Between the shoulder and the elbow of a 210 kg robot arm sits this link, made 1,000 times a year. Datum is the shoulder axis, with z along the upright link and y along the axis. The shoulder's rotating flange (Ø260, sixteen M16 threads on Ø190) ends at y = −85. The elbow's (Ø230, twelve M16 on Ø190) ends at y = −225, z = 1,250. A balance cylinder pulls up to 49 kN at y = −188 on a Ø60 pin at x = −215, z = −12. Shoulder buffers strike with 100 kN at 231 mm radius, y = −82, at 252° and 48° from x toward z, when the link reaches its limits; elbow buffers strike with 85 kN at x = ±32, z = 1,034, y = −186. With the link level, the elbow brings 4.05 kN m and 4.2 kN. Cables, which arrive and leave in Ø50 conduits held by 110 × 66 rubber bushes, must pass from end to end, protected from grinding dust. A Ø8 dowel at x = 62 clocks each flange, and an M16 × 1.5 oil plug sits on each axis. The link carries the shoulder's M12 zero gauge at 231 mm radius and 153°, which feels for a notch at y = −104, and has a notch of its own for the elbow's gauge at x = 0, z = 963, y = −168. An M6 screw earths it.

Flanges, pin boss, stop lugs and a cable way in one stiff piece call for a casting. Ductile iron takes the buffers' blows, and sand cores form the hollows.

The link is a closed channel at the back, which carries the cables, with ribbed pockets open toward the robot in front of a 10 mm web. The pockets have 1.5° of draft, so their cores leave the boxes in one direction, save for the four that run on behind the flanges' hubs: their boxes need a loose piece there.

Eight 9 mm fixture holes, four through the web and four through the back, open into the channel and would let grinding dust in to the cables. Each is closed from outside with a push-in plug after milling; the rubber bushes close the channel's ends.

At z = 500 the link is 282 mm wide. The moment there is 4.05 + 4.2 × 0.75 = 7.2 kN m. Counting only the front 160 mm of two 10 mm flanks, the section modulus is about 420,000 mm³ and the stress 17 MPa, which leaves the section stiff.

Behind each flange is a 34 mm plate, through which the M16 screws pass. The pin's boss is bored 53 mm deep for a shrunk pin. Both flange seats and the boss are milled.

CAD program (build123d, mm):

```python
"""Link arm."""

import math
from collections import namedtuple
from functools import cache
from build123d import *

A2_X, A2_Z = 350, 750
LINK_LENGTH = 1250
STOCK, DRAFT = 3, 1.5
PITCH = {3: 0.5, 4: 0.7, 5: 0.8, 6: 1, 8: 1.25, 10: 1.5, 12: 1.75, 16: 2, 20: 2.5, 24: 3}
CLEAR = {3: 3.4, 4: 4.5, 5: 5.5, 6: 6.6, 8: 9, 10: 11, 12: 13.5, 16: 17.5, 20: 22, 24: 25}
LEAD_IN = 0.8
Reducer = namedtuple("Reducer", "output body flange high case_from flange_from flange_to case_ring output_ring ratio")


def spaced(count, first=None):
    return tuple((180 / count if first is None else first) + k * 360 / count for k in range(count))


R1 = Reducer(350, 400, 470, 145, 14, 67, 107, (436, 16, spaced(20)), (245, 16, tuple(a for a in spaced(24) if not 30 < a % 90 < 60)), 185)
R2 = Reducer(260, 330, 400, 130, 13, 13, 93, (366, 12, spaced(24)), (190, 16, spaced(16)), 235)
R3 = Reducer(230, 284, 340, 110, 12, 45, 75, (312, 12, spaced(20)), (190, 16, spaced(12)), 219)
R4 = Reducer(156, 180, 232, 90, 5, 17, 37, (212, 8, tuple(a for a in spaced(24) if abs(a - 180) > 45)), (124, 10, spaced(12)), 171)
R5 = Reducer(176, 160, 222, 70, 5, 5, 33, (202, 8, spaced(20)), (152, 8, spaced(28)), 171)
R6 = Reducer(130, 164, 206, 80, 11, 35, 50, (186, 8, spaced(16)), (78, 10, spaced(10)), 101)
HUB_RECESS = 8
DOWEL_D, DOWEL_L, DOWEL_AT = 8, 20, {R1: 70, R2: 62, R3: 62, R4: 62, R5: 55, R6: 57}  # ISO 2338: clocks each carrier on its link
GAUGE_REACH = 50
NOTCH_DEEP = 1.5
GAUGE_SPOT = 28
BASE_DRAFT = 1.2
BAND_SLOPE = 7.5
BAND_SCREWS = spaced(6)
A1_STOP = 33.5
BOX_DRAFT = 1.5
COLUMN_IN = 8
A2_FACE = COLUMN_IN - R2.flange_to
BALANCER_PIVOT = (-435, 705)
BALANCER_CRANK = 215
A2_STOP_R = 231
A2_BLOCK = 133
A2_STOP = 19
A2_BLOCK_END = -104
A2_LUGS, A2_LUG = (252, 48), ((196, -4, 0), (206, 0, 10), (248, 0, 6), (248, 7, 6), (190, 25, 0))  # the angles of their faces; their corners: radius, degrees behind the face, fillet
LINK_ROWS = ((-165, 62, -140, -100, 0.8), (-135, 104, -210, -100, 0.8), (-90, 132, -290, -100, 0.82), (-35, 146, -360, -100, 0.85), (60, 150, -436, -112, 0.82),
             (180, 150, -497, -158, 0.72), (330, 146, -524, -212, 0.64), (500, 141, -522, -236, 0.62), (680, 138, -512, -240, 0.62), (1050, 134, -476, -240, 0.66),
             (1190, 134, -420, -240, 0.8), (1280, 131, -362, -240, 0.85), (1340, 104, -316, -240, 0.8), (1378, 56, -280, -240, 0.8))
LINK_WALL, LINK_WEB, LINK_PARTING = 10, -335, -112
LINK_RECESS_D, LINK_PLATE = 224, 34
LOWER_HUB_R, UPPER_HUB_R = 205, 152
SIDE_CELLS = (((54, 916), (120, 916), (120, 1005), (54, 1005)), ((56, 786), (122, 786), (121, 902), (55, 902)), ((52, 606), (124, 606), (122, 772), (57, 772)),
              ((22, 436), (129, 436), (125, 592), (50, 592), (40, 520)), ((7, 385), (36, 296), (96, 212), (104, 110), (135, 110), (130, 422), (17, 422)))
MIDDLE_CELLS = (((41, 892), (41, 1005)), ((22, 506), (40, 620), (43, 780), (41, 878)), ((0, 414), (19, 492)), ((88, 128), (83, 206), (24, 288), (0, 362)), ((120, 1055), (120, 1170)))
EAR_R, EAR_IN, EAR_OUT, EAR_SEAT = 52, -108, -167, 53
A3_FACE = -225
CHANNEL = (110, 66, 24)
CHANNEL_YS = (-395, -382)
EARTH_X = 38
A3_STOP_R, A3_STOPS, A3_STOP_Y, A3_LUG = 216, (-15, 51), -186, (64, 46)  # the places of the elbow buffers' noses, and the lug that they meet
SWING_LIMIT = 125
NotchRing = namedtuple("NotchRing", "outside bore screws turn")
NOTCH_RINGS = {R4: NotchRing(152, 96, R4.output_ring, -30), R6: NotchRing(106, 60, (82, 6, spaced(3)), -60)}
CRANK_PIN_D = 60
CRANK_COLLAR_D = 68
BALANCER_SLOPE = math.degrees(math.atan2(A2_Z - BALANCER_PIVOT[1], A2_X - BALANCER_PIVOT[0]))
WAYS = {"+X": Vector(1, 0, 0), "-X": Vector(-1, 0, 0), "+Y": Vector(0, 1, 0), "-Y": Vector(0, -1, 0), "+Z": Vector(0, 0, 1), "-Z": Vector(0, 0, -1)}
for way, angle in (("A2 forward", A2_BLOCK + A2_STOP + 90), ("A2 back", A2_BLOCK - A2_STOP - 90), ("A3 down", A3_STOPS[0] - 90), ("A3 up", A3_STOPS[1] + 90)):  # drafted faces of the buffers
    WAYS[way] = WAYS["+X"].rotate(Axis.Z, -DRAFT).rotate(Axis.Y, -angle)
for way, angle in (("A1 left", A1_STOP - 90), ("A1 right", 90 - A1_STOP)):
    WAYS[way] = WAYS["+X"].rotate(Axis.Y, -BASE_DRAFT).rotate(Axis.Z, angle)
WAYS["A5 up"], WAYS["A5 down"] = (WAYS["+X"].rotate(Axis.Y, side * (90 - SWING_LIMIT)) for side in (1, -1))
for angle in BAND_SCREWS:
    WAYS[f"band {angle:g}"] = WAYS["+X"].rotate(Axis.Y, -BAND_SLOPE).rotate(Axis.Z, angle)
WAYS["A4 gauge"], WAYS["A6 gauge"] = WAYS["+Y"].rotate(Axis.X, NOTCH_RINGS[R4].turn), WAYS["+X"].rotate(Axis.Z, -NOTCH_RINGS[R6].turn)
WAYS["box top"] = WAYS["+Y"].rotate(Axis.X, -BOX_DRAFT)
CUT = Mode.SUBTRACT
Holes = namedtuple("Holes", "way points d depth kind blind pitch", defaults=("drill", False, None))


def facing(way, x=0, y=0, z=0):
    """The plane through a point that looks along an axis."""
    square = next((WAYS[name] for name in ("+X", "+Y", "+Z") if abs(WAYS[name].dot(WAYS[way])) < 1e-9), WAYS["+Z"].cross(WAYS[way]))
    return Plane((x, y, z), x_dir=square, z_dir=WAYS[way])


def polar(r, angle, x=0, y=0):
    return x + r * math.cos(math.radians(angle)), y + r * math.sin(math.radians(angle))


def circle_of(circle, angles):
    return [polar(circle / 2, a) for a in angles]


def corners_of(w, h, x=0, y=0):
    return [(x + i * w / 2, y + j * h / 2) for i, j in ((1, 1), (-1, 1), (-1, -1), (1, -1))]


def holes(way, at, points, d, depth, kind="drill", blind=False, pitch=None):
    return Holes(way, [facing(way, *at).from_local_coords(p) for p in points], d, depth, kind, blind, pitch or (PITCH[d] if kind == "tap" else None))


def tapped(way, at, points, d, depth, pitch=None):
    return holes(way, at, points, d, depth, "tap", True, pitch)


def gauge_port(name, way, at, depth, spot=GAUGE_SPOT):
    """The way of a gauge cartridge through a wall, spot-faced and tapped at its mouth."""
    return {f"{name} seat": holes(way, tuple(Vector(at) + WAYS[way] * STOCK), [(0, 0)], spot, STOCK, "spot"),
            f"{name} way": holes(way, at, [(0, 0)], 12 - PITCH[12], depth), name: holes(way, at, [(0, 0)], 12, 12, "tap")}


def dowel_hole(r, way, at, through=0):
    return holes(way, at, [(DOWEL_AT[r], 0)], DOWEL_D + 0.1, through or DOWEL_L / 2 + 1, "ream", not through)


def ring_points(ring):
    return circle_of(ring[0], ring[2])


def core_drill(h):
    """Diameter and full depth of the drill that opens a hole."""
    if h.kind == "tap":
        return round(h.d - h.pitch, 2), h.depth + 2 * h.pitch * h.blind
    return (round(h.d, 1) - (0.15 if h.d <= 13 else 0.25), h.depth + h.blind) if h.kind == "ream" else (h.d, h.depth)


def outline(points, radius=0):
    """A face from corners (x, y) or (x, y, radius)."""
    with BuildSketch(mode=Mode.PRIVATE) as sketch:
        with BuildLine():
            Polyline(*[p[:2] for p in points], close=True)
        make_face()
        for p in points:
            if r := p[2] if len(p) > 2 else radius:
                fillet(sketch.vertices().sort_by_distance((*p[:2], 0))[0], r)
    return sketch.sketch


def wrap(circles, inset=0):
    """The face that a band encloses when it is led anticlockwise round circles (x, y, radius)."""
    circles = [(Vector(x, y), r - inset) for x, y, r in circles]
    spans = []
    for (a, ra), (b, rb) in zip(circles, circles[1:] + circles[:1]):
        out = math.degrees(math.atan2((b - a).Y, (b - a).X) - math.acos((ra - rb) / (b - a).length))
        spans.append((a + Vector(polar(ra, out)), b + Vector(polar(rb, out)), out))
    with BuildSketch(mode=Mode.PRIVATE) as sketch:
        with BuildLine():
            for (centre, r), before, after in zip(circles, spans[-1:] + spans, spans):
                sweep = (after[2] - before[2]) % 360 - 360 * (r < 0)
                ThreePointArc(before[1], centre + Vector(polar(r, before[2] + sweep / 2)), after[0])
                Line(after[0], after[1])
        make_face()
    return sketch.sketch


def oblong(w, h, r=0, x=0, y=0):
    return outline(corners_of(w, h, x, y), r)


def discs(d, points=((0, 0),)):
    with BuildSketch(mode=Mode.PRIVATE) as sketch:
        with Locations(*points):
            Circle(d / 2)
    return sketch.sketch


def prism(sketch, start, end, plane=Plane.XY, mode=Mode.ADD):
    """Extrudes a sketch between two heights over a plane."""
    return extrude(plane.offset(start) * sketch, amount=end - start, dir=plane.z_dir, mode=mode)


def tapered(sketch, start, end, plane=Plane.XY, mode=Mode.ADD, at=None, angle=DRAFT):
    """Extrudes a sketch so that it narrows toward `end` by the foundry's draft; it has its own size at `at`, by default the start."""
    with BuildPart(mode=Mode.PRIVATE) as body:
        prism(sketch, start, end, plane)
        draft(body.faces().filter_by(plane, reverse=True), plane.offset(start if at is None else at), math.copysign(angle, end - start))
    return add(body.part, mode=mode)


def sloped(sketch, y0, y1, mode=Mode.ADD, at=None, angle=DRAFT):
    """Extrudes a side view (x, z) from y0 to y1 with draft."""
    return tapered(sketch, -y0, -y1, Plane.XZ, mode, at and -at, angle)


def turned(profile, plane=Plane.XY, mode=Mode.ADD):
    """Revolves a profile (radius, height, corner radius) about a plane's normal."""
    return revolve(plane.location * (Plane.XZ * outline(profile)), Axis(plane.origin, plane.z_dir), mode=mode)


def drill(*groups):
    """Cuts holes: threads at their major diameter, blind holes with the drill's point."""
    tools = []
    for h in groups:
        d, depth = core_drill(h)
        step = [(d / 2, -h.depth), (d / 2, -depth)] if h.kind == "tap" and h.blind else []
        tool = turned([(0, 0), (h.d / 2, 0), (h.d / 2, -h.depth if step else -depth), *step, (0, -depth - 0.3 * d * h.blind)], mode=Mode.PRIVATE)
        tools += [facing(h.way, *p).location * tool for p in h.points]
    add(tools, mode=CUT)


Seat = namedtuple("Seat", "way at face bores")


def machine(*seats):
    for seat in seats:
        top = seat.face or seat.bores[0][0] + 2 * LEAD_IN
        profile, depth = [(0, STOCK + 1), (top / 2, STOCK + 1), (top / 2, 0)], 0
        for k, (d, deep) in enumerate(seat.bores):
            profile += [(d / 2, -depth)] if k else [(d / 2 + LEAD_IN, 0)] * bool(seat.face) + [(d / 2, -LEAD_IN)]
            profile, depth = profile + [(d / 2, -deep)], deep
        turned(profile + [(0, -depth)], facing(seat.way, *seat.at), CUT)


Notch = namedtuple("Notch", "way at turn length")


def notch_plane(n):
    return Plane(facing(n.way, *n.at).location * Rot(0, 0, n.turn))


def cut_notch(n):
    extrude(notch_plane(n) * wrap([(side * n.length / 2, 0, NOTCH_DEEP) for side in (-1, 1)]), amount=0.02 - NOTCH_DEEP, taper=45, mode=CUT)


def even(rows, count):
    """Rows at even steps on curves that pass through the given ones and never overshoot them."""
    steps = [math.hypot(b[0] - a[0], max(abs(v - u) for u, v in zip(a[1:], b[1:]))) for a, b in zip(rows, rows[1:])]
    rates = [[(v - u) / h for u, v in zip(a, b)] for a, b, h in zip(rows, rows[1:], steps)]
    slopes = [rates[0], *([2 * p * q / (p + q) if p * q > 0 else 0 for p, q in zip(a, b)] for a, b in zip(rates, rates[1:])), rates[-1]]
    out = []
    for i in range(count):
        s, k = i * sum(steps) / (count - 1), 0
        while k < len(steps) - 1 and s > steps[k]:
            s, k = s - steps[k], k + 1
        t, h = s / steps[k], steps[k]
        out.append([(1 + 2 * t) * (1 - t) ** 2 * a + t * (1 - t) ** 2 * h * p + t * t * (3 - 2 * t) * b + t * t * (t - 1) * h * q for a, b, p, q in zip(rows[k], rows[k + 1], slopes[k], slopes[k + 1])])
    return out


A2_STOP_SIDES = {"A2 forward": 1, "A2 back": -1}
EAR = polar(BALANCER_CRANK, 180 + BALANCER_SLOPE)
LINK_PADS, LINK_PAD_Y, LINK_DRAINS = (336, 498), -536, [(side * x, z) for x, z in ((75, 400), (25, 840)) for side in (-1, 1)]
HUB_BOSS = polar(212, -52)
LINK_POCKETS = [[(side * x, z) for x, z in cell] for cell in SIDE_CELLS for side in (-1, 1)] + [[*cell, *((-x, z) for x, z in cell[::-1])] for cell in MIDDLE_CELLS]
A2_GAUGE, A3_GAUGE_R, A3_LUG_FACE = polar(A2_STOP_R, A2_BLOCK + 20), 287, -168
A3_NOTCH = Notch("+Y", (0, A3_LUG_FACE, LINK_LENGTH - A3_GAUGE_R + 38), 90, 112)
LINK_SEATS = {
    "A2 carrier": Seat("+Y", (0, A2_FACE + HUB_RECESS, 0), 520, [(R2.output, HUB_RECESS)]),
    "A3 carrier": Seat("+Y", (0, A3_FACE + HUB_RECESS, LINK_LENGTH), 2 * UPPER_HUB_R + 6, [(R3.output, HUB_RECESS)]),
    "A2 screws": Seat("-Y", (0, A2_FACE - LINK_PLATE, 0), LINK_RECESS_D - 5, []),
    "A3 screws": Seat("-Y", (0, A3_FACE - LINK_PLATE, LINK_LENGTH), LINK_RECESS_D - 5, []),
    "ear": Seat("-Y", (EAR[0], EAR_OUT, EAR[1]), CRANK_COLLAR_D + 8, [(CRANK_PIN_D, EAR_SEAT)]),
    "lug": Seat("+Y", A3_NOTCH.at, 126, []),
}
LINK_HOLES = {
    "fixture": holes("+Y", (0, LINK_WEB, 0), [(x, -z) for x, z in LINK_DRAINS], 9, LINK_WALL + 2),  # these and the back ones open into the channel; push-in plugs close them after milling
    "back fixture": holes("-Y", (0, -526, 0), LINK_DRAINS, 9, 44),
    "A2 carrier": holes("+Y", (0, A2_FACE, 0), ring_points(R2.output_ring), CLEAR[16], LINK_PLATE),
    "A3 carrier": holes("+Y", (0, A3_FACE, LINK_LENGTH), ring_points(R3.output_ring), CLEAR[16], LINK_PLATE),
    "A2 oil": holes("+Y", (0, A2_FACE, 0), [(0, 0)], 16, LINK_PLATE, "tap", pitch=1.5),
    "A3 oil": holes("+Y", (0, A3_FACE, LINK_LENGTH), [(0, 0)], 16, LINK_PLATE, "tap", pitch=1.5),
    "ear": holes("-Y", (EAR[0], EAR_OUT + EAR_SEAT, EAR[1]), [(0, 0)], 9, EAR_IN - EAR_OUT - EAR_SEAT),  # lets the air out as the crank pin goes in
    "earth": tapped("-Y", LINK_SEATS["A3 screws"].at, [(EARTH_X, 0)], 6, 12),
    "pads": tapped("-Y", (0, LINK_PAD_Y, 0), [(x, z) for x in (-62, 62) for z in LINK_PADS], 8, 12),
    "A2 dowel": dowel_hole(R2, "+Y", (0, A2_FACE, 0)),
    "A3 dowel": dowel_hole(R3, "+Y", (0, A3_FACE, LINK_LENGTH)),
    **gauge_port("gauge", "-Y", (A2_GAUGE[0], A2_BLOCK_END - GAUGE_REACH, A2_GAUGE[1]), GAUGE_REACH + EAR_IN - A2_BLOCK_END, 40),
}


def link_section(z, w, back, face, share, wall=0):
    """Drafted flanks, bevelled shoulders and a flat back."""
    depth = face - back
    knee, flat, r = face - 0.58 * depth, share * w, min(depth, 2 * w)
    top = LINK_WEB - wall if wall else face
    lower = max(knee - top + 0.14 * depth, 0)  # behind the web, the hollow's knee moves along the bevel
    half = [(w - wall - 0.02 * (face - top), top, 0.04 * r), (w - wall - 0.02 * depth - 0.8 * lower * (w - flat) / (knee - back), knee - lower, 0.25 * r), (flat - 0.7 * wall, back + wall, 0.14 * r - wall)]
    return Plane.XY.offset(z) * outline(half + [(-x, y, c) for x, y, c in half[::-1]])


def link_recess(z, floor):
    return turned([(0, -floor + STOCK), (LINK_RECESS_D / 2, -floor + STOCK, 2), (LINK_RECESS_D / 2 + 3, 580), (0, 580)], facing("-Y", z=z), Mode.PRIVATE)


@cache
def link_channel():
    """The harness's way up the back of the link arm, from one screw recess to the other."""
    with BuildPart() as room:
        loft([link_section(*row, LINK_WALL) for row in even(LINK_ROWS, 26) if 160 < row[0] < 1140])
        for span, y in zip(((70, 270), (1040, 1180)), CHANNEL_YS):
            prism(oblong(*CHANNEL, 0, y), *span)
        add(link_recess(0, A2_FACE - LINK_PLATE))
        add(link_recess(LINK_LENGTH, A3_FACE - LINK_PLATE))
    return room.part


def link_pocket(corners):
    """A pocket between the ribs; it narrows from the ribbed face down to the web."""
    faces = [row[3] for row in even(LINK_ROWS, 52) if min(z for _, z in corners) - 40 < row[0] < max(z for _, z in corners)]
    with BuildPart(mode=Mode.PRIVATE) as pocket:
        sloped(outline(list(dict.fromkeys(corners)), 8), max(faces) + 2, LINK_WEB, at=sum(faces) / len(faces))
        fillet(pocket.faces().sort_by(Axis.Y)[0].edges(), 3)
    return pocket.part


@cache
def link_skin():
    low, high = A2_FACE + HUB_RECESS + STOCK, A3_FACE + HUB_RECESS + STOCK
    with BuildPart() as link:
        loft([link_section(*row) for row in even(LINK_ROWS, 26)])
        add([link_pocket(cell) for cell in LINK_POCKETS], mode=CUT)
        turned([(0, A2_FACE + STOCK), (R2.output / 2 - STOCK, A2_FACE + STOCK), (R2.output / 2 - STOCK, low), (LOWER_HUB_R - 1, low), (LOWER_HUB_R, -118, 10), (152, -134, 30), (126, -176), (0, -176)], facing("+Y"))
        turned([(0, A3_FACE + STOCK), (R3.output / 2 - STOCK, A3_FACE + STOCK), (R3.output / 2 - STOCK, high), (UPPER_HUB_R - 1, high), (UPPER_HUB_R, -258, 14), (118, -296), (0, -296)],
               facing("+Y", z=LINK_LENGTH))
        sloped(wrap([(*EAR, EAR_R), (-150, EAR[1], 64)]), EAR_IN, EAR_OUT + 3)  # crank of the counterbalance
        sloped(discs(CRANK_COLLAR_D + 4, [EAR]), EAR_OUT + 3, EAR_OUT - STOCK)
        sloped(discs(CRANK_PIN_D - 2 * STOCK, [EAR]), EAR_OUT - STOCK, EAR_OUT + EAR_SEAT - STOCK, CUT, EAR_OUT + EAR_SEAT / 2)
        for face, side in zip(A2_LUGS, A2_STOP_SIDES.values()):  # they meet the A2 buffers
            for y in (low, LINK_PARTING - 5):
                sloped(outline([(*polar(r, face + side * a), corner) for r, a, corner in A2_LUG[::side]]), LINK_PARTING, y)
        sloped(oblong(*A3_LUG, 6, 0, LINK_LENGTH - A3_STOP_R - 4), -260, A3_LUG_FACE + STOCK, at=A3_STOP_Y)  # meets the A3 buffers
        sloped(oblong(18, 94, 6, 0, A3_NOTCH.at[2]), LINK_WEB, A3_LUG_FACE + STOCK, at=A3_LUG_FACE)  # carries the A3 notch
        sloped(wrap([(*A2_GAUGE, 19), (0.7 * A2_GAUGE[0], 0.7 * A2_GAUGE[1], 23)]), EAR_IN, A2_BLOCK_END - GAUGE_REACH - STOCK)
        for y in (-150, -100):
            sloped(discs(46, [HUB_BOSS]), LINK_PARTING, y)
        for z in LINK_PADS:
            loft([Plane.XZ.offset(-y) * wrap([(-62, z, r), (62, z, r)]) for y, r in ((-505, 23), (LINK_PAD_Y, 20))])
    return link.part


with BuildPart() as link:
    add(link_skin())
    add(link_channel(), mode=CUT)
    machine(*LINK_SEATS.values())
    cut_notch(A3_NOTCH)
    drill(*LINK_HOLES.values())

result = link.part
```
